This hollow shaft is the rotor of a robot's shoulder joint and turns at 3000 rpm with up to 1.6 N·m. A fixed-length 9 mm wire tube runs through it at a different speed. Positions run back from the front face of the reducer's cam, which has a 14.4 mm press bore and ends at 6.3 mm. Then come a 15 mm lip seal at 6.8 to 9.8, a 15 × 24 × 5 bearing at 10.1, a magnet ring of 16.5 mm bore at 15.6 to 30.6, and a second such bearing at 31.0. A 12 mm bore brake wheel lies at 39.6 to 42.6; a disc spring presses it forward with 580 N, backed by a collar and a 12 mm circlip that ends at 46.3. An encoder ring of 11.5 mm bore sits at 47.1 to 48.3. A seal, 10 mm outside and 2 mm long, fits inside the rear end. Annual need: 400.

Everything on this shaft needs its own seat and stop, and the wall is thin. I turn it from tempered 42CrMo4 bar and grind the seats for cam, bearings and brake.

The bore is 9.6 mm, 0.3 mm clear of the wire tube all round. The outside steps down from a 17.8 mm collar at 15.1 to 15.6 mm, so parts go on from both ends: front bearing and cam from the front; magnets, rear bearing, brake and encoder ring from the rear. Each step is the next part's stop. The step from 15 to 12 mm at 39.6 mm is also the brake wheel's friction face.

The circlip groove is 11.5 mm across, which leaves 31 mm² of steel: 580 / 31 = 19 MPa. The inner seal's 10 mm recess starts level with the groove's rear wall, at 46.3 mm, so the two cuts meet there and leave a wall of only 0.75 mm, or 25 mm²: 580 / 25 = 23 MPa, which is still little for tempered 42CrMo4.

CAD program (CadQuery, mm):

```python
"""Rotor shaft large. It has a shoulder for the cam, each bearing, the magnets, the encoder ring and, inside, the tube's seal.

Z = 0 is the joint's seam and +Z points to the front; the cam's front face, from which the brief counts back, lies at z = -19.2.
"""

import cadquery as cq

FIT = 0.02  # off the radius of a spigot or a bonded seat
BALL_WIDTH = 5
SEAL_WIDTH = 3
WINDING = 2.5
SHIELD_THICK = 3
BRAKE_HEIGHT = 7
STANDOFF = 12
TUBE_SEAL = (8, 10, 2)
SHAFT_BORE, SHAFT_TAIL, CAM_STEP = 9.6, 12, 0.3
ENCODER_RING = (11.5, 30, 1.2)
ENCODER_GAP = 1.3

across, lip, roller, cup, boss = 70, 2.5, (30, 55, 10), (50, 16), 6
ball, stator, slip_height = (15, 24), (56, 32, 20), 1
STAR_THICK = 3
SLIP_COLLAR = (26, 1.7)
CIRCLIP, CIRCLIP_GROOVE = (15.4, 1), (11.5, 1.1)  # DIN 471 for a shaft of 12: across and wide

# The levels of the joint's stack, worked out from the seam down
roller_end = -lip - roller[2]
spline_end = roller_end - cup[1]
nose = spline_end + 2.5
front_ball = nose - SEAL_WIDTH - 0.3
boss_end = front_ball - BALL_WIDTH
web_end = boss_end + WINDING
stator_top = web_end - 0.5
stator_end = stator_top - stator[2]
rear_ball = stator_end + WINDING - 0.4
shield_top = stator_end - 1.5
shield_end = shield_top - SHIELD_THICK
board_top = shield_end - STANDOFF
star_level = shield_end - (BRAKE_HEIGHT + STAR_THICK) / 2
circlip_level = star_level - slip_height - SLIP_COLLAR[1] - CIRCLIP[1]

top, end = roller_end - boss - 0.7, board_top + ENCODER_GAP
bore, stack, seal = SHAFT_BORE / 2, stator_top - WINDING, TUBE_SEAL[1] / 2
journal, tail, cam = ball[0] / 2 + 0.004, SHAFT_TAIL / 2 + 0.004, ball[0] / 2 - CAM_STEP
seat, collar, encoder = ball[0] / 2 + 0.75 - FIT, ball[0] / 2 + 1.4, ENCODER_RING[0] / 2 - 0.6 * FIT
star_step = star_level + STAR_THICK

# Half section as (r, z), with the chamfers drawn in
profile = [
    (bore, top), (cam - 0.3, top), (cam, top - 0.3),
    (cam, nose + 0.5), (journal, nose + 0.5),
    (journal, boss_end), (collar, boss_end),
    (collar, stack), (seat, stack),
    (seat, rear_ball), (journal, rear_ball),
    (journal, star_step + 0.3), (journal - 0.3, star_step), (tail, star_step),
    (tail, end + ENCODER_RING[2]), (encoder, end + ENCODER_RING[2]),
    (encoder, end + 0.2), (encoder - 0.2, end),
    (seal + 0.2, end), (seal, end + 0.2),
    (seal, end + TUBE_SEAL[2]), (bore, end + TUBE_SEAL[2]),
]
shaft = cq.Workplane("XZ").polyline(profile).close().revolve(360, (0, 0, 0), (0, 1, 0))

groove = (
    cq.Workplane("XY", origin=(0, 0, circlip_level))
    .circle(across / 2)
    .circle(CIRCLIP_GROOVE[0] / 2)
    .extrude(CIRCLIP_GROOVE[1])
)

result = shaft.cut(groove)
```
